Please design the upper end fitting of a folding landing leg. The leg is a 5 mm carbon rod that starts 17 mm below the pivot, measured along the leg from the pivot's axis in the locked position.

The pivot is a 2.5 mm screw across a channel 8.4 mm wide, with 7.5 mm of room above it along the leg. The channel is open toward the fold; on the other side, to which a landing pushes the foot, a wall lies 4.05 mm from the leg's axis. The socket's mouth is at 21 mm and has a counterbore 11 mm across and 2.3 mm deep, which must lock the leg. Pulled out 3 mm, the leg swings 107° about the screw. An extension spring, 4.2 mm across, hooks on the screw and on a 1.5 mm cross pin at 15 mm. It pulls with 5 to 11 N.

Worst landing: 41 N upward at the foot, 146 mm below the pivot, with the leg leaning 16° in the plane square to the screw. It lives in wet grass and grit. Yearly need: 1,200.

One turned piece of aluminium 6061-T6 can lock, slide, pivot and hold the rod. The adhesive round the rod parts it from the carbon there, but the rod's cut end lands on the 0.25 mm step at the top of its bore, where water comes in through the slot. Seal that end with a thin coat of the adhesive, and let it cure before the rod is bonded in.

The shank is 8 mm across, free in the 8.4 mm channel. A rim of 10.6 mm enters the counterbore 2 mm deep and keeps the leg from folding. In a landing the shank bears on the channel's wall, 0.05 mm away, before the rim meets the counterbore, 0.2 mm away. A 2.7 mm slot gives the screw exactly 3 mm of travel. The upper end is a 4 mm radius centred on the screw's place when the leg is pulled, so it turns without needing more room.

A 4.6 mm bore houses the spring, and a 1.5 mm cross hole takes its pin. The rod is bonded 12 mm deep in a 5.1 mm bore.

The foot's side load is 41 x sin 16° = 11.3 N. Just above the rim, 127 mm from the foot, it gives 1.44 N m on 42 mm³, or 34 MPa. Slot and pin hole lie on the neutral axis of that bending.

CAD program (CadQuery, mm):

```python
"""Ferrule. Bonded on the leg; its slot slides and turns on the leg screw, and the spring lies in its bore.

z runs down the leg from the ferrule's upper end, which is 7 mm above the pivot's axis when the leg is locked.
LEG_START, LEG_PIN, FERRULE_RIM, FERRULE_END and ANCHOR count along the leg from a point 19 mm above that axis."""

import math
import cadquery as cq

LEAD_IN = 0.4
LEG_D = 5
LEG_START = 36
LEG_PIN = 19
FERRULE_D, FERRULE_RIM_D, FERRULE_RIM, FERRULE_NOSE_D, FERRULE_END = 8, 10.6, (38, 43), 7, 48
LEG_PULL = 3
SPRING_BORE, ANCHOR, ANCHOR_PIN = 4.6, 34, (1.5, 0.9, 8)  # its room in the ferrule, and the ISO 8752 pin that it pulls on

FERRULE_PIN, FERRULE_SLOT_W = FERRULE_D / 2, 2.7  # the leg screw's place when the leg is pulled
FERRULE_SLOT = (FERRULE_PIN + 0.1, FERRULE_PIN + LEG_PULL - 0.1)  # centres of the slot's ends, which stop the pull
FERRULE_START = LEG_PIN - LEG_PULL - FERRULE_PIN
FERRULE_SHANK, FERRULE_COLLAR, FERRULE_L, FERRULE_ANCHOR = (along - FERRULE_START for along in (*FERRULE_RIM, FERRULE_END, ANCHOR))
FERRULE_BORE, FERRULE_DEPTH, SPRING_FLOOR, RIM_CHAMFER = LEG_D + 0.1, FERRULE_END - LEG_START, 2.4, 0.3

r, rim, nose = FERRULE_D / 2, FERRULE_RIM_D / 2, FERRULE_NOSE_D / 2
body = (
    cq.Workplane("XZ")
    .moveTo(0, 0)
    .threePointArc((r * math.sqrt(0.5), FERRULE_PIN - r * math.sqrt(0.5)), (r, FERRULE_PIN))
    .lineTo(r, FERRULE_SHANK)
    .lineTo(rim - RIM_CHAMFER, FERRULE_SHANK)
    .lineTo(rim, FERRULE_SHANK + RIM_CHAMFER)
    .lineTo(rim, FERRULE_COLLAR - RIM_CHAMFER)
    .lineTo(rim - RIM_CHAMFER, FERRULE_COLLAR)
    .lineTo(r, FERRULE_COLLAR)
    .lineTo(nose, FERRULE_L)
    .lineTo(0, FERRULE_L)
    .close()
    .revolve(360, (0, 0, 0), (0, 1, 0))
)

# The leg's bore with a lead-in at its mouth, then the spring's bore with its conical floor
bore = (
    cq.Workplane("XZ")
    .polyline([
        (0, SPRING_FLOOR - 0.8),
        (0.1, SPRING_FLOOR - 0.8),
        (SPRING_BORE / 2, SPRING_FLOOR),
        (SPRING_BORE / 2, FERRULE_L - FERRULE_DEPTH),
        (FERRULE_BORE / 2, FERRULE_L - FERRULE_DEPTH),
        (FERRULE_BORE / 2, FERRULE_L - LEAD_IN),
        (FERRULE_BORE / 2 + LEAD_IN, FERRULE_L),
        (0, FERRULE_L),
    ])
    .close()
    .revolve(360, (0, 0, 0), (0, 1, 0))
)

anchor_hole = cq.Workplane("XZ").center(0, FERRULE_ANCHOR).circle(ANCHOR_PIN[0] / 2).extrude(FERRULE_D, both=True)
slot = (
    cq.Workplane("XZ")
    .center(0, sum(FERRULE_SLOT) / 2)
    .slot2D(FERRULE_SLOT[1] - FERRULE_SLOT[0] + FERRULE_SLOT_W, FERRULE_SLOT_W, 90)
    .extrude(FERRULE_D, both=True)
)

result = body.cut(bore).cut(anchor_hole).cut(slot)
```
